- A toy grabber is closed by four fingers pulling this piece 24 mm toward the palm of the user's hand.
- Datum: the corner of the pull wire's hook; x forward, z up.
- Pull wire: steel, 1.5 mm. It comes in from the front along the x axis and turns down 6 mm at the datum, with a 3 mm bend. It must never come out.
- Window in the handle: 69 wide, from x = -35.5 to 38.5. Its sides turn inward at 45 degrees from x = 16.5.
- Tracks in both sides of the window: 3.0 high, out to y = ±39.5, from x = -29.5 to 13, cut through 1.4 mm walls. Their ends are the stops.
- Users from age 12: allow 15 mm a finger.
- Loads: 40 N in play, 100 N at worst, through the wire or against the stops.
- 100,000 a year, indoors, in a red that can't wear off.

To hold the wire for good, I mould the trigger round its hook. At 100 N the hook bears on the plastic over the 5.25 mm below the wire: 100 / (5.25 x 1.5) = 13 MPa, which ABS carries. A 3.4 mm rib surrounds it, leaving about 0.95 mm on each side of the wire.

The track is 42.5 mm long and the stroke 24 mm, so the tongues are 18.5 mm long. At 2.6 mm thick they have 0.2 mm of play above and below. On the stops each bears 50 N on 1.4 x 2.6 mm: 14 MPa.

The bar is 68.6 mm wide and 13 mm high. Four scallops of 10 mm radius sit 15 mm apart, rounded at the upper edge for comfort. The front corners are cut at 45 degrees to follow the window. The bar is cored from below, to 1.4 mm walls and about 1.9 mm behind the scallops, thinning to about 1.0 mm at their rounded upper edge, which saves plastic and leaves the top whole.

Left bare, the scallops meet in three ridges of about 83 degrees, and end beside the outer fingers in two edges of about 55 degrees. That is too sharp for fingers that pull up to 100 N, so I round all five to a 1 mm radius over their full height.

The part in CadQuery (millimetres):

```python
"""Trigger. Moulded over the wire's rear hook, which is the origin of both."""

import math
import cadquery as cq

WALL = 1.4
DRAFT = 1.5
RIB_DRAFT = 0.6
RIB = 1.1  # at its edge
PLAY = 0.2
WINDOW_SHOULDER = 71.5
WINDOW_HALF = 34.5
FOREARM = [(207, 29.7, 18.5), (217, 29.7, 18.5), (223.5, 23, 14), (338, 19.5, 11.7)]
ARM_END = FOREARM[-1][0]
TRIGGER_REAR, TRIGGER_FRONT, TRIGGER_HEIGHT, TRIGGER_EDGE = 48, 73, 6.5, 1
SCALLOP_X, SCALLOP_R, SCALLOP_PITCH, SCALLOP_ROUND = 74.5, 10, 15, 3
RIDGE_R = 1  # rounds the ridges between and beside the scallops, for the fingers
TONGUE_REAR, TONGUE_FRONT, TONGUE_REACH, TONGUE_THICK = 49.5, 68, 39.5, 2.6  # runs in the rails
ANCHOR_RIB = 3.4  # holds the wire
WIRE_D = 1.5
WIRE_REAR, WIRE_BEND, WIRE_HOOK, WIRE_HEAD_D, WIRE_HEAD = 55, 3, 6, 3.4, 1  # a hook in the trigger, a head in the slider
SPRING_FITTED = 53
SPRING_REAR = ARM_END - 7  # in a pocket of the arm's end
SLIDER_REAR = SPRING_REAR + SPRING_FITTED
FLANGE_THICK = 3.2
WIRE_FRONT = SLIDER_REAR + FLANGE_THICK + WIRE_HEAD


def tan(degrees):
    return math.tan(math.radians(degrees))


def block(x0, x1, y0, y1, z0, z1, draft=0.0):
    """A box that has these sizes at z0, and narrows toward z1 by draft (widens, if that is negative)."""
    return (
        cq.Workplane("XY", origin=((x0 + x1) / 2, (y0 + y1) / 2, z0))
        .rect(abs(x1 - x0), abs(y1 - y0))
        .extrude(z1 - z0, taper=draft)
    )


def post(x, y, d, z0, z1, draft):
    """A round post, d across at z0, that narrows toward z1 by draft (widens, if that is negative)."""
    height = z1 - z0
    return cq.Workplane(obj=cq.Solid.makeCone(d / 2, d / 2 - height * tan(draft), height, cq.Vector(x, y, z0)))


def trigger_outline(wall, z=0):
    half = WINDOW_HALF - PLAY - wall
    corner = WINDOW_SHOULDER - 0.6 - wall * tan(22.5)
    front = TRIGGER_FRONT - wall
    return (
        cq.Workplane("XY", origin=(0, 0, z))
        .polyline([
            (TRIGGER_REAR + wall, -half),
            (corner, -half),
            (front, front - corner - half),
            (front, half - front + corner),
            (corner, half),
            (TRIGGER_REAR + wall, half),
        ])
        .close()
    )


def scallop_section(r, z):
    """Section at z of all that lies behind four scallops of radius r and their rounded ridges. It runs on past the bar's rear and sides."""
    reach, root, rear, side = r + RIDGE_R, math.sqrt(2), TRIGGER_REAR - 1, TONGUE_REACH
    corner = WINDOW_SHOULDER + WINDOW_HALF - 1 - (r - SCALLOP_R) * root  # x + y on the 45 degree corner, just inside the bar's own
    rest = corner - RIDGE_R * root - SCALLOP_X - 1.5 * SCALLOP_PITCH
    back = (math.sqrt(2 * reach ** 2 - rest ** 2) - rest) / 2
    # the centres of the scallops, and those of the ridges' roundings
    hollows = [cq.Vector(SCALLOP_X, k * SCALLOP_PITCH, z) for k in (-1.5, -0.5, 0.5, 1.5)]
    inner = [cq.Vector(SCALLOP_X - math.sqrt(reach ** 2 - SCALLOP_PITCH ** 2 / 4), k * SCALLOP_PITCH, z) for k in (-1, 0, 1)]
    ridges = [hollows[0] + cq.Vector(-back, -rest - back, 0), *inner, hollows[-1] + cq.Vector(-back, rest + back, 0)]

    def touch(ridge, hollow):
        return ridge + (hollow - ridge) * (RIDGE_R / reach)

    points = [ridges[0] + cq.Vector(RIDGE_R / root, -RIDGE_R / root, 0)]
    for k, hollow in enumerate(hollows):
        points += [
            ridges[k] + cq.Vector(RIDGE_R, 0, 0),
            touch(ridges[k], hollow),
            hollow - cq.Vector(r, 0, 0),
            touch(ridges[k + 1], hollow),
        ]
    points += [ridges[-1] + cq.Vector(RIDGE_R, 0, 0), ridges[-1] + cq.Vector(RIDGE_R / root, RIDGE_R / root, 0)]
    arcs = [cq.Edge.makeThreePointArc(*points[k:k + 3]) for k in range(0, len(points) - 2, 2)]
    legs = [
        points[-1],
        cq.Vector(corner - side, side, z),
        cq.Vector(rear, side, z),
        cq.Vector(rear, -side, z),
        cq.Vector(corner - side, -side, z),
        points[0],
    ]
    return cq.Wire.assembleEdges([*arcs, *(cq.Edge.makeLine(a, b) for a, b in zip(legs, legs[1:]))])


def scallops():
    """All that lies behind the hollows for four fingers, which are rounded at both edges."""
    high, low = TRIGGER_HEIGHT - SCALLOP_ROUND - 0.4, TRIGGER_EDGE + 0.4 - TRIGGER_HEIGHT
    top = cq.Edge.makeTangentArc(
        cq.Vector(SCALLOP_R + high * tan(DRAFT), high, 0),
        cq.Vector(tan(DRAFT), 1, 0),
        cq.Vector(SCALLOP_R + SCALLOP_ROUND, TRIGGER_HEIGHT + 0.1, 0),
    )
    bottom = cq.Edge.makeTangentArc(
        cq.Vector(SCALLOP_R - low * tan(DRAFT), low, 0),
        cq.Vector(tan(DRAFT), -1, 0),
        cq.Vector(SCALLOP_R + TRIGGER_EDGE, -TRIGGER_HEIGHT - 0.1, 0),
    )
    # radius and height of each section, at nearly even steps
    heights = [low + k * (high - low) / 10 for k in range(11)]
    profile = [
        bottom.positionAt(1),
        bottom.positionAt(0.5),
        *[cq.Vector(SCALLOP_R + abs(z) * tan(DRAFT), z, 0) for z in heights],
        *[top.positionAt(k / 6) for k in range(1, 7)],
    ]
    return cq.Workplane(obj=cq.Solid.makeLoft([scallop_section(p.x, p.y) for p in profile]))


def trigger_room():
    room = trigger_outline(WALL, -TRIGGER_HEIGHT - 1).extrude(2 * TRIGGER_HEIGHT + 1 - WALL, taper=RIB_DRAFT)
    for k in (-1.5, -0.5, 0.5, 1.5):
        room = room.cut(post(SCALLOP_X, k * SCALLOP_PITCH, 2 * (SCALLOP_R + WALL + 0.5), -TRIGGER_HEIGHT - 1, TRIGGER_HEIGHT, -RIB_DRAFT))
    for y, thick in ((0, ANCHOR_RIB), (SCALLOP_PITCH, RIB), (-SCALLOP_PITCH, RIB)):
        room = room.cut(block(TRIGGER_REAR, TRIGGER_FRONT, y - thick / 2, y + thick / 2, -TRIGGER_HEIGHT - 1, TRIGGER_HEIGHT, -RIB_DRAFT))
    return room


def trigger_bar():
    """The trigger, cored from below. Here x counts from the handle's rear face, 55 mm behind the wire's hook."""
    trigger = (
        trigger_outline(0)
        .extrude(TRIGGER_HEIGHT, taper=DRAFT)
        .mirror("XY", union=True)
        .faces(">Z").edges().fillet(TRIGGER_EDGE)
        .faces("<Z").edges().fillet(TRIGGER_EDGE / 2)
        .intersect(scallops())
    )
    for s in (1, -1):
        trigger = trigger.union(block(TONGUE_REAR, TONGUE_FRONT, s * (WINDOW_HALF - 1), s * (TONGUE_REACH - PLAY), -TONGUE_THICK / 2, TONGUE_THICK / 2))
    return trigger.cut(trigger_room())


def make_pull_wire():
    length = WIRE_FRONT - WIRE_REAR
    path = (
        cq.Workplane("XZ")
        .moveTo(0, -WIRE_HOOK)
        .lineTo(0, -WIRE_BEND)
        .tangentArcPoint((WIRE_BEND, 0), relative=False)
        .lineTo(length, 0)
    )
    wire = cq.Workplane("XY", origin=(0, 0, -WIRE_HOOK)).circle(WIRE_D / 2).sweep(path)
    head = cq.Workplane("YZ", origin=(length, 0, 0)).circle(WIRE_HEAD_D / 2).extrude(-WIRE_HEAD)
    return wire.union(head)


result = trigger_bar().translate((-WIRE_REAR, 0, 0)).cut(make_pull_wire())
```
